This is the base of a field robot's drive unit, and its lowest face over wet, stony soil. Two are needed a year.

Datum: the axle's middle, x along the axle, y toward the robot's middle.
- Two side plates, 8 mm thick, centred on x = ±71, run from y = -29 to 90. M4 threads in their lower edges at y = -15 and 65.
- A bearing plate centred on x = 14 and a motor plate on x = 41, both 8 mm thick with feet from y = -28 to 28. M4 threads at y = ±20.
- These last two set the centre distance of a gear pair. The motor plate must return to its exact place after removal.
- Peak gear force on the motor plate: 300 N along y, 60 mm above the floor.
- A foam seal 6 mm wide lies across the front, from y = -35.
- Two screws above (±9, 38) are tightened from below with a 3 mm key.

The floor has to locate four plates as well as close the unit, so accurate holes matter more than the outline. I use 3 mm 5052 sheet, which stands up to wet soil, laser-cut to 153 x 126 mm. It reaches y = -36 to carry the seal.

Eight 4.5 mm holes take the M4 screws. Their clearance would let the gears shift, so six reamed holes hold pressed 3 mm dowels: two for each inner plate at y = ±25, and one for each side plate at y = 0. The 300 N gear force puts 150 N on each motor-plate dowel, or 150 / (3 x 3) = 17 MPa in the sheet.

For one robot I don't chase tight tolerances on separate plates. The inner plates are lined up with the side plate's bearing and the gears, screwed down and reamed through the floor at its press size, 2.985 mm. Their own holes are then opened to 3.02 mm, so that they slide on the dowels, and they stay with the floor as a set. Two 8 mm holes at (±9, 38) pass the key and are plugged afterwards.

The model, in build123d:

```python
"""Module floor."""

import math
from collections import namedtuple
from functools import cache
from build123d import *

PLATE = 8
SHEET = 3
SKIN = 1.5
MOUTH = 0.3
PRESS = 0.015  # the dowel holes are this much under the dowels' 3 mm, for a press fit
PITCH = {2.5: 0.45, 3: 0.5, 4: 0.7, 5: 0.8, 6: 1, 10: 1.5, 12: 1, 16: 1.5}
CLEAR = {2.5: 2.9, 3: 3.4, 4: 4.5, 5: 5.5}
DOWEL_D = 3
MODULE_HALF = 75
MODULE_FLOOR = -32
MODULE_FACE = -36
MODULE_BACK = 90
MODULE_IN = MODULE_HALF - PLATE
FLOOR_SCREW_Y = (-15, 65)
BULKHEAD_X = 10
MOTOR_PLATE_X = 37
FOOT_SCREW_Y = 20
FOOT_DOWEL_Y = 25
FLOOR_KEY_HOLE = 8
ARM_PIN = (-8, 38)
CRANK_PIN_X = 9
Z = Vector(0, 0, 1)
BOTH = (1, -1)
UP = (Align.CENTER, Align.CENTER, Align.MIN)
Bore = namedtuple("Bore", "kind d at along depth thread")


def reamed(d, at, along, depth):
    return Bore("ream", d, Vector(at), Vector(along), depth, None)


def core_of(d):
    return round(d - PITCH[d], 2)


def bore_out(holes):
    for hole in holes:
        with Locations(Plane(hole.at, z_dir=hole.along).location):
            Cylinder(hole.d / 2, hole.thread or hole.depth, align=UP, mode=Mode.SUBTRACT)
            if hole.kind in ("ream", "blind"):
                Cone(hole.d / 2 + MOUTH, hole.d / 2, MOUTH, align=UP, mode=Mode.SUBTRACT)
            if hole.kind == "blind":
                with Locations((0, 0, hole.depth)):
                    Cone(hole.d / 2, 0, hole.d / 2 / math.tan(math.radians(59)), align=UP, mode=Mode.SUBTRACT)
            if hole.kind == "ream":
                with Locations((0, 0, hole.depth - MOUTH)):
                    Cone(hole.d / 2, hole.d / 2 + MOUTH, MOUTH, align=UP, mode=Mode.SUBTRACT)
            if hole.thread:
                r = core_of(hole.d) / 2
                Cylinder(r, hole.depth, align=UP, mode=Mode.SUBTRACT)
                with Locations((0, 0, hole.depth)):
                    Cone(r, 0, r / math.tan(math.radians(59)), align=UP, mode=Mode.SUBTRACT)


def mirrored(half):
    return [*half, *((-x, *rest) for x, *rest in half[::-1])]


def outline(points, mode=Mode.ADD):
    """A closed outline in the open sketch; a third number is that corner's radius."""
    face = Face(Wire.make_polygon([p[:2] for p in points]))
    for x, y, *radius in points:
        if radius and radius[0]:
            face = face.fillet_2d(radius[0], [face.vertices().sort_by_distance((x, y, 0))[0]])
    add(face, mode=mode)


def round_holes(d, places):
    with Locations(*places):
        Circle(d / 2, mode=Mode.SUBTRACT)


def floor_screws():
    """The bulkhead's two, the motor plate's two, then the side plates' four."""
    return [*((x + PLATE / 2, s * FOOT_SCREW_Y) for x in (BULKHEAD_X, MOTOR_PLATE_X) for s in BOTH), *((s * (MODULE_IN + PLATE / 2), y) for s in BOTH for y in FLOOR_SCREW_Y)]


def floor_dowels():
    return [*((x + PLATE / 2, s * FOOT_DOWEL_Y) for x in (BULKHEAD_X, MOTOR_PLATE_X) for s in BOTH), *((s * (MODULE_IN + PLATE / 2), 0) for s in BOTH)]


def module_floor_holes():
    """The bulkhead's two, the motor plate's two, then the side plates' two."""
    return [reamed(DOWEL_D - PRESS, (x, y, MODULE_FLOOR - SHEET), Z, SHEET) for x, y in floor_dowels()]


@cache
def make_module_floor():
    with BuildPart() as floor:
        with BuildSketch(Plane.XY.offset(MODULE_FLOOR - SHEET)):
            outline(mirrored([(MODULE_HALF + SKIN, MODULE_FACE, 2), (MODULE_HALF + SKIN, MODULE_BACK, 2)]))
            round_holes(CLEAR[4], floor_screws())
            round_holes(FLOOR_KEY_HOLE, [(s * CRANK_PIN_X, ARM_PIN[1]) for s in BOTH])  # the key's way to the track rod screws, plugged afterwards
        extrude(amount=SHEET)
        bore_out(module_floor_holes())
    return floor.part


result = make_module_floor()
```
